The rotating half of a prosthetic knee's fluid brake also carries the thigh. Positions are from the knee axis and the middle plane.

- Thigh: a pyramid with a 36 mm flange at +37, an M20 × 1 stud 7 long, and two 4 mm pins 13.5 to either side.
- Brake blades: 48.6 across, with six lugs of 3.7 mm on radius 24.5, over the middle 20 mm.
- End caps, 54.08 across, press in from both sides, 10 to 22.5 out.
- Frame: cheeks 46 apart; their rings, radius 28.5, reach outward from there.
- Stops: straight, a pad at +11, 35 to 43 ahead, then a metal land 33 ahead; at 120°, the cheeks' back edges, 5 behind the axis.
- A hand-lock lever pivots on the left, 11 ahead and 32 up, on an M5 shoulder screw. Open, it lies on a 2 mm pin, 12 behind and 30 up.
- A rubber knee cap, 37.7 wide, is glued on in front, from +17 to +36.5; its back is 26 ahead.
- The fluid is topped up and vented after assembly.
- Loads: 75 N·m braking, 156 N·m on the straight stop, 1,250 N.
- 1,500 a year.

One piece of 7075 avoids a joint between brake and thigh. It is milled from both sides and from above, drilled from behind and from below for the two ports, then anodised.

The drum is 58 mm across and 45 wide, so it turns between the cheeks with 0.5 mm on each side. The middle bore is 49 mm. Six 4 mm grooves take the lugs, and are drilled before the bore opens them. At 75 N·m each row of lugs carries 75,000 / (6 × 24.5) = 510 N. The end-cap seats leave 2 mm of wall, but only 0.5 mm between their inner corners and the bottom of the stud's hole.

Above the drum a yoke widens to 55 mm and rides over the frame's rings with 0.7 mm to spare. Its tails are shaped to land on the cheeks at 120°. Between its arms a pocket, 38 mm wide, takes the knee cap.

A nose in front, 16 wide and 6 thick, is the straight stop. On the land it takes 156 N·m / 33 mm = 4.7 kN, 4 mm out from the drum: about 200 MPa.

Two M4 ports serve filling and venting. The left arm has the lever's thread and a hole for its rest pin.

The part in CadQuery (millimetres):

```python
"""Drum."""

import math
import cadquery as cq


def sin(degrees):
    return math.sin(math.radians(degrees))


def cos(degrees):
    return math.cos(math.radians(degrees))


UP = (0, 0, 1)
DOWN = (0, 0, -1)
RIGHT = (0, 1, 0)
SIDES, OVAL_TURNS = (-1, 1), range(0, 360, 18)
FLEXION = 120
STUD_D = 20
STUD_PITCH = 1
STUD_LENGTH = 7
STUD_PIN_D = 4
STUD_PIN_CIRCLE = 13.5
STUD_PIN_SUNK = 4.8

FRAME_CORNER = 6
OUTER_A = 27.5
BOSS_RADIUS_A = 28.5
CHEEK_BACK_A = 5
HEAD_TOP_A, DRUM_RADIUS, DRUM_HALF, STACK_HALF, DRUM_BORE, CAP_BORE = 37, 29, 22.5, 10, 49, 54
YOKE_ROWS = [(8, -51, 51, -29.4, 29.4, 3), (14, -50, 50.5, -29.3, 29.3, 3), (24, -47, 49, -29.1, 29.1, 3), (31, -41, 46, -28.7, 28.7, 3), (35, -34, 42, -28, 28, 3), (HEAD_TOP_A, -28, 38, -26.5, 26.5, 3)]
YOKE_ROOT, YOKE_TIP, YOKE_GAP, YOKE_PLAY, YOKE_TAIL = (-29, 13.5), (-37.5, 25), 19, 0.7, -41
NOSE_FACE, NOSE_TOP, NOSE_FRONT, NOSE_HALF, NOSE_BACK, NOSE_CORNER, NOSE_FILLET = 11, 17, -39.5, 8, -26, 5.5, 3.3  # the nose is the stop of the straight knee
LUGS = 6
LUG_CIRCLE = 24.5
LUG_D = 4
PORTS = (20, 280)  # the fluid is topped up at one while a vacuum draws the air out at the other
LEVER_PIVOT = (-11, 32)
LEVER_LENGTH = 23
LEVER_HUB = 4.8
LEVER_TIP = 2
LEVER_THICKNESS = 3.04
LEVER_DROOP = -2
LEVER_TAPER = math.degrees(math.asin((LEVER_HUB - LEVER_TIP) / LEVER_LENGTH))
PIVOT_D = 6
PIVOT_SHOULDER = 8
PIVOT_THREAD = 7
PIVOT_THREAD_D, PIVOT_PITCH = 5, 0.8
LEVER_RING = 0.8
PIVOT_SUNK = PIVOT_SHOULDER - LEVER_THICKNESS - LEVER_RING
REST_D = 2
REST_SUNK = 5
REST_REACH = 22.5
REST_TURN, REST_DROP = LEVER_TAPER - LEVER_DROOP, -LEVER_HUB - REST_D / 2
LEVER_REST = (LEVER_PIVOT[0] + REST_REACH * cos(REST_TURN) - REST_DROP * sin(REST_TURN),
              LEVER_PIVOT[1] + REST_REACH * sin(REST_TURN) + REST_DROP * cos(REST_TURN))


def outline(work, points):
    """Closed lines through points; a third number rounds that corner."""
    spots, count, last = [cq.Vector(p[0], p[1]) for p in points], len(points), None
    for k, point in enumerate(points):
        here = spots[k]
        radius = point[2] if len(point) > 2 else 0
        before, after = (spots[k - 1] - here).normalized(), (spots[(k + 1) % count] - here).normalized()
        half = math.acos(before.dot(after)) / 2
        run = radius / math.tan(half)
        start, end = here + before * run, here + after * run
        if last is None:
            work = work.moveTo(start.x, start.y)
        elif (start - last).Length > 1e-6:
            work = work.lineTo(start.x, start.y)
        if radius:
            middle = here + (before + after).normalized() * (radius / math.sin(half) - radius)
            work = work.threePointArc((middle.x, middle.y), (end.x, end.y))
        last = end
    return work.close()


def side_view(y):
    """A workplane that looks along y; it extrudes towards -y."""
    return cq.Workplane("XZ", origin=(0, y, 0))


def plan(z):
    return cq.Workplane("XY", origin=(0, 0, z))


def drill(at, way, d, depth, point=0.6):
    """The shape of a hole, to the depth of its full diameter; point: the height of its tip, in radii."""
    r = d / 2
    wall = [(0, 0), (r, 0), (r, depth), (0, depth + point * r)]
    tool = cq.Workplane("XZ").polyline(wall).close().revolve(360, (0, 0, 0), (0, 1, 0))
    return tool.val().moved(cq.Plane(origin=at, normal=way).location)


def even(rows, count):
    """Rows at even steps, on curves that pass through the given ones and never overshoot them."""
    steps = [math.hypot(b[0] - a[0], max(abs(v - u) for u, v in zip(a[1:], b[1:]))) for a, b in zip(rows, rows[1:])]
    rates = [[(v - u) / h for u, v in zip(a, b)] for a, b, h in zip(rows, rows[1:], steps)]
    slopes = [rates[0], *([2 * p * q / (p + q) if p * q > 0 else 0 for p, q in zip(a, b)] for a, b in zip(rates, rates[1:])), rates[-1]]
    out = []
    for i in range(count):
        s, k = i * sum(steps) / (count - 1), 0
        while k < len(steps) - 1 and s > steps[k]:
            s, k = s - steps[k], k + 1
        t, h = s / steps[k], steps[k]
        out.append([(1 + 2 * t) * (1 - t) ** 2 * a + t * (1 - t) ** 2 * h * p + t * t * (3 - 2 * t) * b + t * t * (t - 1) * h * q
                    for a, b, p, q in zip(rows[k], rows[k + 1], slopes[k], slopes[k + 1])])
    return out


def on_oval(t, s, a0, a1, b0, b1, n):
    reach = (abs(cos(t)) ** n + abs(sin(t)) ** n) ** (-1 / n)
    return cq.Vector((a0 + a1) / 2 + (a1 - a0) / 2 * reach * cos(t), (b0 + b1) / 2 + (b1 - b0) / 2 * reach * sin(t), s)


def oval(*row):
    """A section between an ellipse (n = 2) and a rounded rectangle."""
    points = [on_oval(t, *row) for t in OVAL_TURNS]
    return cq.Wire.assembleEdges([cq.Edge.makeSpline(points, periodic=True, parameters=list(range(len(points) + 1)))])


def on_tail(z):
    """The place on the yoke that meets the back of the frame's cheek at this height."""
    return CHEEK_BACK_A * cos(FLEXION) - z * sin(FLEXION), z * cos(FLEXION) + CHEEK_BACK_A * sin(FLEXION)


def tail_at(radius):
    """The place where the tail meets a circle about the knee's axis."""
    return on_tail(-math.sqrt(radius ** 2 - CHEEK_BACK_A ** 2))


def round_corner(body, x, z, radius):
    return body.edges(cq.selectors.NearestToPointSelector((x, 0, z))).fillet(radius)


def yoke_form():
    return cq.Solid.makeLoft([oval(*row) for row in even(YOKE_ROWS, 28)])


def drum_blank():
    crown = [(YOKE_TIP[0], HEAD_TOP_A), (26, HEAD_TOP_A, 12), (*on_tail(YOKE_TAIL), 1), on_tail(0)]
    boss = BOSS_RADIUS_A + YOKE_PLAY
    arm = (
        outline(side_view(OUTER_A), [(0, YOKE_ROOT[1]), YOKE_ROOT, (*YOKE_TIP, 3), *crown])
        .extrude(2 * OUTER_A)
        .cut(side_view(OUTER_A).circle(boss).extrude(2 * OUTER_A))
    )
    arm = round_corner(arm, *tail_at(boss), FRAME_CORNER)

    flank = (
        side_view(DRUM_HALF)
        .moveTo(-DRUM_RADIUS, 0)
        .lineTo(*YOKE_ROOT)
        .lineTo(*YOKE_TIP)
        .lineTo(YOKE_TIP[0], HEAD_TOP_A)
        .lineTo(26, HEAD_TOP_A)
        .lineTo(*on_tail(YOKE_TAIL))
        .lineTo(*tail_at(DRUM_RADIUS))
        .threePointArc((0, -DRUM_RADIUS), (-DRUM_RADIUS, 0))
        .close()
        .extrude(2 * DRUM_HALF)
    )
    for x, z, radius in [(*YOKE_ROOT, FRAME_CORNER), (*YOKE_TIP, 3), (26, HEAD_TOP_A, 12), (*on_tail(YOKE_TAIL), 1), (*tail_at(DRUM_RADIUS), FRAME_CORNER)]:
        flank = round_corner(flank, x, z, radius)

    middle_half = (NOSE_HALF + YOKE_GAP) / 2
    nose = outline(side_view(middle_half), [
        (0, NOSE_FACE / 2), (-DRUM_RADIUS, NOSE_FACE / 2), (-DRUM_RADIUS, NOSE_FACE, NOSE_FILLET),
        (NOSE_FRONT, NOSE_FACE, 1), (NOSE_FRONT, NOSE_TOP, 3), (0, NOSE_TOP),
    ]).extrude(2 * middle_half)

    cap = outline(plan(NOSE_TOP), [
        (-70, -YOKE_GAP), (NOSE_BACK, -YOKE_GAP, NOSE_CORNER), (NOSE_BACK, YOKE_GAP, NOSE_CORNER), (-70, YOKE_GAP),
    ]).extrude(HEAD_TOP_A - NOSE_TOP)
    beside_nose = [(-70, YOKE_GAP), (-DRUM_RADIUS - 0.1, YOKE_GAP), (-DRUM_RADIUS - 0.1, NOSE_HALF), (NOSE_FRONT - 0.1, NOSE_HALF)]
    clearance = outline(plan(0), [(x, side * y, NOSE_CORNER) for side in SIDES for x, y in beside_nose[::side]]).extrude(NOSE_TOP)
    bore = side_view(DRUM_HALF).circle(DRUM_BORE / 2).extrude(2 * DRUM_HALF)
    return flank.union(arm).union(nose).cut(cap).cut(clearance).cut(bore)


beside = (
    plan(YOKE_ROOT[1] - 1)
    .rect(120, 80)
    .extrude(HEAD_TOP_A - YOKE_ROOT[1] + 1)
    .cut(cq.Workplane(obj=yoke_form()))
)
part = drum_blank().cut(beside)

# lugs and cap bores
part = part.cut(side_view(DRUM_HALF).polarArray(LUG_CIRCLE, 0, 360, LUGS).circle(LUG_D / 2).extrude(2 * DRUM_HALF))
for y in (DRUM_HALF, -STACK_HALF):
    part = part.cut(side_view(y).circle(CAP_BORE / 2).extrude(DRUM_HALF - STACK_HALF))

# threads are plain, at their major diameter
pivot = (LEVER_PIVOT[0], -OUTER_A, LEVER_PIVOT[1])
pivot_thread = (LEVER_PIVOT[0], PIVOT_SUNK - OUTER_A, LEVER_PIVOT[1])
holes = [
    # the thread and the two pin holes that take a pyramid
    drill((0, 0, HEAD_TOP_A), DOWN, STUD_D, STUD_LENGTH + 1.5, 0),
    drill((0, 0, HEAD_TOP_A), DOWN, STUD_D - STUD_PITCH, STUD_LENGTH + 3.1, 0),
    *[drill((0, side * STUD_PIN_CIRCLE, HEAD_TOP_A), DOWN, STUD_PIN_D, STUD_PIN_SUNK + 0.4) for side in SIDES],
    *[drill((DRUM_RADIUS * cos(a), 0, DRUM_RADIUS * sin(a)), (-cos(a), 0, -sin(a)), 4, 5) for a in PORTS],
    # the lever's pivot and its rest
    drill(pivot, RIGHT, PIVOT_D, PIVOT_SUNK, 0),
    drill(pivot_thread, RIGHT, PIVOT_THREAD_D, PIVOT_THREAD + 1.4, 0),
    drill(pivot_thread, RIGHT, PIVOT_THREAD_D - PIVOT_PITCH, PIVOT_THREAD + 2.8),
    drill((LEVER_REST[0], -OUTER_A, LEVER_REST[1]), RIGHT, REST_D, REST_SUNK),
]
for hole in holes:
    part = part.cut(cq.Workplane(obj=hole))

result = part
```
